A stator's teeth need a ring round them to close the magnetic path and hold them in the housing. Design one sheet of that ring. The stack is 52.5 mm long, works at 250 Hz and reacts 3.81 N m.

All sizes are from the motor axis, with a tooth at 0° and every 30° after. The teeth are 4.2 mm wide. From 24.6 mm out they taper to 3 mm wide at their tips, at 25.32 mm, and are to be pressed in. Between them, coil supports reach out to 24.5 mm. The aluminium housing is bored to 54.91 mm and shrunk on, and should grip by 0.09 mm. Fixtures turn the core by a 2 mm pin centred at 27.9 mm and 35.5°.

Our press frees one piece a stroke. It will make 3,000,000 of these a year.

The ring is stamped from 0.35 mm M270-35A with bonding varnish, thin enough for 250 Hz; 150 sheets make the stack. Its 55 mm outside gives the 0.09 mm grip in the housing.

A tooth's flux splits both ways, so the ring needs about half the tooth's width, 2.1 mm. It has 2.2 mm behind the tooth seats and 2.0 at the corners between them. Beside the notch for the fixture's pin it narrows to 1.76 mm, for less than 2 mm of its length; there the flux is a fifth denser than 2.1 mm would make it. The inside is twelve flats at 24.6 mm, which clear the coil supports by 0.1 mm.

The seats are 0.02 mm shallower than the teeth are long, so every tooth bears on its floor. A shallow round notch in the rim takes the fixture's pin.

The notch is punched first, then bore and rim in one stroke, which keeps them concentric. With one piece freed a stroke, the slug from the bore can't become another sheet and is scrap.

The model, in build123d:

```python
"""Stator yoke lamination."""

import math
from build123d import *

SHEET = 0.35
SLOTS = 12
STATOR_OD = 55
TOOTH_W = 4.2
YOKE_IN = 24.6
TONGUE_H = 0.7
TONGUE_W = 3
PUNCH_R = 0.2
CLOCK_D, CLOCK_R, CLOCK_ANGLE = 2, 27.9, 35.5  # a notch in the rim, for the fixture's pin
UP = (Align.CENTER, Align.CENTER, Align.MIN)


def lean(depth, angle):
    return depth * math.tan(math.radians(angle))


def turn(x, y, angle):
    c, s = math.cos(math.radians(angle)), math.sin(math.radians(angle))
    return (x * c - y * s, x * s + y * c)


def pattern(corners, count):
    """The corners of one pitch, repeated round the axis."""
    return [(*turn(x, y, 360 / count * k), *rest) for k in range(count) for x, y, *rest in corners]


def outline(corners, plane=Plane.XY):
    """A face through corners (x, y), or (x, y, radius) where they are rounded."""
    with BuildSketch() as sketch:
        Polygon(*[c[:2] for c in corners], align=None)
        for radius in sorted({c[2] for c in corners if len(c) > 2}):
            spots = [c[:2] for c in corners if c[2:] == (radius,)]
            fillet([v for v in sketch.vertices() if any(math.dist((v.X, v.Y), p) < 1e-5 for p in spots)], radius)
    face = sketch.sketch.face()
    return plane * (face if face.normal_at().Z > 0 else -face)


def tooth_end(fit):
    return [(YOKE_IN, -TOOTH_W / 2, PUNCH_R), (YOKE_IN + TONGUE_H + fit, -TONGUE_W / 2, PUNCH_R),
            (YOKE_IN + TONGUE_H + fit, TONGUE_W / 2, PUNCH_R), (YOKE_IN, TOOTH_W / 2, PUNCH_R)]


def yoke_corners():
    return pattern([*tooth_end(0), (YOKE_IN, lean(YOKE_IN, 180 / SLOTS), PUNCH_R)], SLOTS)


with BuildPart() as lamination:
    Cylinder(STATOR_OD / 2, SHEET, align=UP)
    extrude(outline(yoke_corners()), SHEET, mode=Mode.SUBTRACT)
    with Locations(turn(CLOCK_R, 0, CLOCK_ANGLE)):
        Hole(CLOCK_D / 2)

result = lamination.part
```
